Under the flat base board of a classroom robot car, this part holds a gearmotor whose gearbox face is flush with the board's edge. From that face and the board's underside: the motor is 12 mm wide, 10 mm high and 24.1 mm long, with its gearbox's corners rounded to 0.8 mm, the sides of the can behind it rounded to a 6 mm radius, and terminals on its tail; its first two gearbox plates, 0.8 mm thick, start at 0 and 4.6 mm; the 1.6 mm board has 2.7 mm holes 9.5 mm in, 13.5 mm either side of the shaft line; and solder joints hang 1.4 mm down, 7.9 mm beside the shaft line on either side, from 17.5 mm in. A wheel 19.5 mm outside the face can push up with 15 N, nothing may hang more than 16 mm below the board, and 20,000 are needed a year.

A U-shaped channel with two ears clamps the motor up against the board. At 20,000 a year it is injection moulded, in ABS, with 1° draft and the channel open toward the board.

The channel is 12.2 mm wide at its floor and 9.96 mm deep, so the 10 mm motor stands 0.04 mm proud and is pinched. A rib 3.6 mm long and 0.6 mm high reaches up between the two gearbox plates and stops the motor from sliding, tight or not.

The wheel levers on the board's edge: 15 × 19.5/9.5 = 31 N, or 15.5 N per screw. At the root of an ear, 8.4 x 3.6 mm, that makes about 5 MPa. Hexagonal pockets keep M2.5 nuts from turning.

The channel is 23 mm long, which leaves the terminals free. Its inner 7 mm is cut back 2 mm from the board, to clear the solder joints. Overall it hangs 11.8 mm down.

The model, in CadQuery:

```python
"""Motor holder. z = 0 lies against the board, x = 0 at the gearbox face. Channel and rib hold the motor by its form, tight or not."""

from math import cos, radians, tan
import cadquery as cq

DRAFT, LEAD_IN, COVE = 1, 0.3, 0.6
MOTOR_W = 12
MOTOR_H = 10
PLATE_T = 0.8
MID_PLATE = 4.6
BOARD_W = 75
HOLDER_L, HOLDER_W, HOLDER_FLOOR, HOLDER_PLAY, HOLDER_GRIP = 23, 15.4, 1.8, 0.1, 0.04
EAR_SPAN, EAR_X, EAR_W, EAR_L, EAR_T, HOLDER_HOLE = 27, 28, 8.4, 34.4, 3.6, 2.7
NUT_POCKET_AF, NUT_POCKET_H, RIB_H = 5.2, 1.8, 0.6
RELIEF_L, RELIEF_H = 7.2, 2  # room for the solder joints under the board


def holder_channel():
    """Takes the motor's 12 x 10 body, through a lead-in at the mouth."""
    floor, depth = MOTOR_W / 2 + HOLDER_PLAY, MOTOR_H - HOLDER_GRIP
    mouth = floor + depth * tan(radians(DRAFT))
    right = [(floor, -depth), (mouth, -LEAD_IN), (mouth + LEAD_IN, 0)]
    outline = [*right, *[(-y, z) for y, z in reversed(right)], right[0]]
    channel = cq.Sketch().polygon(outline).vertices("<Y").fillet(COVE).reset()
    return cq.Workplane("YZ").placeSketch(channel).extrude(-HOLDER_L)


def holder_relief():
    return (
        cq.Workplane("XZ")
        .polyline([
            (-HOLDER_L - 1, 0),
            (-HOLDER_L - 1, -RELIEF_H),
            (RELIEF_L - HOLDER_L - 0.3, -RELIEF_H),
            (RELIEF_L - HOLDER_L, 0),
        ])
        .close()
        .extrude(HOLDER_W, both=True)
    )


depth, channel, relief = MOTOR_H - HOLDER_GRIP, holder_channel(), holder_relief()
ear_x = EAR_X - BOARD_W / 2
screws = [(ear_x, end * EAR_SPAN / 2) for end in (-1, 1)]

ears = (
    cq.Workplane("XY", origin=(ear_x, 0, 0))
    .placeSketch(cq.Sketch().rect(EAR_W, EAR_L).vertices().fillet(3).reset())
    .extrude(-EAR_T, taper=DRAFT)
)
holder = (
    cq.Workplane("XY", origin=(-HOLDER_L / 2, 0, 0))
    .rect(HOLDER_L, HOLDER_W)
    .extrude(-(depth + HOLDER_FLOOR), taper=DRAFT)
    .union(ears)
    .edges(cq.selectors.BoxSelector(
        (ear_x - EAR_W / 2, -HOLDER_W / 2, -EAR_T - 0.1),
        (ear_x + EAR_W / 2, HOLDER_W / 2, 0.1 - EAR_T),
    ))
    .fillet(2 * COVE)
    .cut(channel)
    .cut(relief)
)

# rib between two gearbox plates
rib = (
    cq.Workplane("XY", origin=(-(PLATE_T + MID_PLATE) / 2, 0, -depth))
    .rect(MID_PLATE - PLATE_T - 2 * HOLDER_PLAY, MOTOR_W / 2)
    .extrude(RIB_H, taper=5 * DRAFT)
)
holder = (
    holder.union(rib)
    .copyWorkplane(cq.Workplane("XY", origin=(0, 0, -EAR_T)))
    .pushPoints(screws)
    .polygon(6, NUT_POCKET_AF / cos(radians(30)))
    .cutBlind(NUT_POCKET_H, taper=DRAFT)
    .pushPoints(screws)
    .circle(HOLDER_HOLE / 2)
    .cutBlind(EAR_T)
)

result = holder
```
